Two of these halves, one above and one below, grip the inner end of a quadcopter's tubular arm between two plates 9 mm apart. Take the clamp's centre as datum, on the tube's axis. The tube is 5 mm outside and 3.5 mm inside, comes from the outboard side and ends 6.5 mm inboard. A 1.5 mm cross hole, 3 mm from that end, must fix its rotation. Three 1.1 mm leads run on inboard out of the bore. Two M2 screws pass through plates and clamp 5 mm to either side. Each plate is 1 mm thick and has a 2.1 mm slot along the arm, ending 5.5 mm inboard, by which the clamp slides in and is guided. In a hard landing the arm brings 1.75 N·m of bending. From 1.5 mm outboard of the datum the plates are only 16.5 mm wide. The yearly need is 16,000 halves.

Sixteen thousand like pieces a year pay for a mould, and glass-filled nylon stands the grip. Over the 13.5 mm of seated tube the landing moment gives a peak pressure of 6 × 1,750 / (5 × 13.5²) = 11.5 MPa, which the material bears easily.

Each half is a 15 mm square block that reaches 4.5 mm from the tube's axis. Its split face stops 0.2 mm short of that axis, so the screws close on the tube and not on the other half. A 1.4 mm peg in the seat enters the cross hole and stands only 0.2 mm into the bore, which leaves room for the leads. A peg as wide as the hole would have no play, so a small error in either could keep it out. With 0.1 mm of play the tube can turn about 1° either way until the screws grip it. Beyond the tube's shoulder the passage narrows to 3.8 mm.

Outside, two 2 mm pegs run in the plate's slot. They are 0.9 mm high, so they stay below the plate's far face. Four pockets beside the screws keep the walls even, and 1° of draft frees the block from the mould.

The model, in CadQuery:

```python
"""Root clamp."""

import cadquery as cq

ARM_D, ARM_BORE = 5, 3.5
KEY_D, KEY_FROM_END = 1.5, 3  # a cross hole at each end, both in one plane; the clamps' pegs in them hold the rotor upright
KEY_PLAY = 0.1  # the peg is so much narrower than its hole
M2_CLEAR = 2.2
DRAFT = 1
CLAMP_H, CLAMP_SPLIT = 4.5, 0.2
CLAMP_SIDE, CLAMP_CORNER, CLAMP_LEAD_IN = 15, 2.5, 0.4
CLAMP_SCREW = 5  # screws from the tube's axis
LEAD_WAY_D = 3.8
ROOT_STOP = -6.5
PEG_D, PEG_H, PEG_X = 2, 0.9, 4.5
CORING_W, CORING_L, CORING_DEPTH, CORING_FLOOR_R = 2, 2.8, 2.6, 0.4
EDGE = 0.3  # chamfer at the tips of the pegs


def clamp_blank():
    """Half a tube clamp over the tube's axis, drafted from its split face."""
    outline = cq.Sketch().rect(CLAMP_SIDE, CLAMP_SIDE).vertices().fillet(CLAMP_CORNER)
    return (
        cq.Workplane("XY", origin=(0, 0, CLAMP_SPLIT))
        .placeSketch(outline)
        .extrude(CLAMP_H - CLAMP_SPLIT, taper=DRAFT)
    )


def clamp_seat(stop, way):
    """The room for the tube, which comes from the side `way` as far as `stop`, and for its leads beyond; a peg is left for its cross hole."""
    end, r, tip = way * CLAMP_SIDE / 2, ARM_D / 2, ARM_BORE / 2 - 0.2
    key = (
        cq.Workplane("XY", origin=(stop + way * KEY_FROM_END, 0, tip))
        .circle((KEY_D - KEY_PLAY) / 2)
        .extrude(r)
        .faces("<Z")
        .edges()
        .chamfer(EDGE)
    )
    return (
        cq.Workplane("XY")
        .polyline([
            (-2 * end, 0),
            (-2 * end, LEAD_WAY_D / 2),
            (stop, LEAD_WAY_D / 2),
            (stop, r),
            (end - way * 0.5, r),
            (end + way * 0.5, r + 0.6),
            (end + way * 0.5, 0),
        ])
        .close()
        .revolve(360, (0, 0, 0), (1, 0, 0))
        .cut(key)
    )


def clamp_coring(places):
    """Pockets in the split face that keep the walls even."""
    outline = cq.Sketch().rect(CORING_L, CORING_W).vertices().fillet(0.6)
    pocket = (
        cq.Workplane("XY", origin=(0, 0, CLAMP_SPLIT))
        .placeSketch(outline)
        .extrude(CORING_DEPTH, taper=2 * DRAFT)
        .faces(">Z")
        .edges()
        .fillet(CORING_FLOOR_R)
    )
    return cq.Workplane("XY").pushPoints(places).eachpoint(pocket.val())


screws = (
    cq.Workplane("XY")
    .pushPoints([(0, CLAMP_SCREW), (0, -CLAMP_SCREW)])
    .circle(M2_CLEAR / 2)
    .extrude(CLAMP_H)
)
pegs = (
    cq.Workplane("XY", origin=(0, 0, CLAMP_H))
    .pushPoints([(PEG_X, 0), (-PEG_X, 0)])
    .circle(PEG_D / 2)
    .extrude(PEG_H)
)

result = (
    clamp_blank()
    .faces(">Z")
    .edges()
    .chamfer(CLAMP_LEAD_IN)
    .cut(clamp_seat(ROOT_STOP, 1))
    .cut(clamp_coring([(x * PEG_X, y * CLAMP_SCREW) for x in (1, -1) for y in (1, -1)]))
    .cut(screws)
    .union(pegs)
    .faces(">Z")
    .edges()
    .chamfer(EDGE)
)
```
